A robot's forearm has a round housing at each end, and I want one part for both. That makes 200 a year. Heights are from its lower end.

The arm is a tube, 121 mm across with a 5 mm wall, welded on with its axis at 66 mm. Floors 202.6 mm across are welded inside. At the elbow end the floor's underside is at 113 mm, and its seat is near the top. At the wrist end the floor lies from 51 to 71 mm, and the wrist's reducer and motor adapter fill the housing from 17 to 131 mm. The adapter is 108 mm across at its top, and the motor stands on it, above the housing.

Three cables, 8, 6 and 4 mm thick, come from the arm tube into the wrist housing above its floor, and rise out of its top to the motor. To set the joint's zero, a gauge pin of 4 mm enters 5 mm deep at 90 mm, on the right as you look toward the arm. The elbow end sees 1.5 kN m. Dust must stay out.

Both ends need a short, stiff cylinder, and steel tube is one already. A length of S235 tube, 219 mm across with a 10 mm wall, is sawn to 132 mm. Such tube may be 1%, or 2 mm, off its size across, so its bore is turned to 203 mm, and about 8 mm of wall is left. That bore leaves the floors 0.4 mm for welding, and the height just covers the wrist's reducer and adapter. The wall is thicker than the arm tube's 5 mm, so the joint that carries the 1.5 kN m has sound metal under the weld.

The cable port has to suit both ends. It must lie above the wrist floor at 71 mm and below the elbow floor at 113 mm. A 32 mm hole at 95 mm spans 79 to 111 mm, opens inside the arm tube, and passes all three cables with their plugs off.

The 4 mm gauge hole goes only 5 mm into the wall, so about 3 mm remains and no dust gets in there. It is reamed after welding, when the housing no longer moves.

Dust would still get in elsewhere: at the wrist round the 108 mm adapter, at the elbow through the open lower end, through four 6.6 mm holes that each floor keeps from its milling, and through both cable ports, as the arm tube has an open 50 mm hole in its top. So these openings are closed as the arm is built. A ring for the wrist's top, 207 by 104 mm, and a 36 mm round for each cable port are cut from 15 mm closed-cell rubber. Each is 4 mm oversize where it touches, and holds by its squeeze. The ring and the wrist's round are slit from the edge for the three cables. The ring lies on the heads of the reducer's screws, from 114 to 129 mm. The rounds are pushed in from inside the housing and have no rim, as the elbow's floor leaves only 2 mm above the port. A plastic push-in cap for 219 by 8 mm tube closes the elbow's lower end, once the elbow's screws are in. The floors' designer is asked for a rubber plug in each of the eight holes, after painting.

The wrist's lower end stays open, as the tool turns there. The plugged floor keeps that dust from the space above it, and the reducer must be bought with an output seal to keep it from the gears.

The model, in CadQuery:

```python
"""Forearm hub."""

import cadquery as cq

ZERO_HOLE, ZERO_DEEP = 4, 5  # reamed on both sides of each joint; a two-pin gauge bridges them at the joint's zero
HUB_PORT = 32  # closed with a round of closed-cell rubber when the arm is built
SMALL_PORT_Z = 95
SMALL_ZERO_Z = 90
SMALL_HUB_D = 219
SMALL_HUB_WALL = 8
SMALL_HUB_H = 132


def sleeve(bore, outside, length):
    return cq.Workplane("XY").circle(outside / 2).circle(bore / 2).extrude(length)


SMALL_HUB_BORE = SMALL_HUB_D - 2 * SMALL_HUB_WALL
bore = SMALL_HUB_BORE
outside = SMALL_HUB_D
height = SMALL_HUB_H
port_z = SMALL_PORT_Z
zero_z = SMALL_ZERO_Z

port = (
    cq.Workplane("YZ", origin=(outside / 2, 0, port_z))
    .circle(HUB_PORT / 2)
    .extrude(-outside / 4)
)
zero_hole = (
    cq.Workplane("XZ", origin=(0, -outside / 2, zero_z))
    .circle(ZERO_HOLE / 2)
    .extrude(-ZERO_DEEP)
)

result = (
    sleeve(bore, outside, height)
    .cut(port)  # cable way
    .cut(zero_hole)
)
```
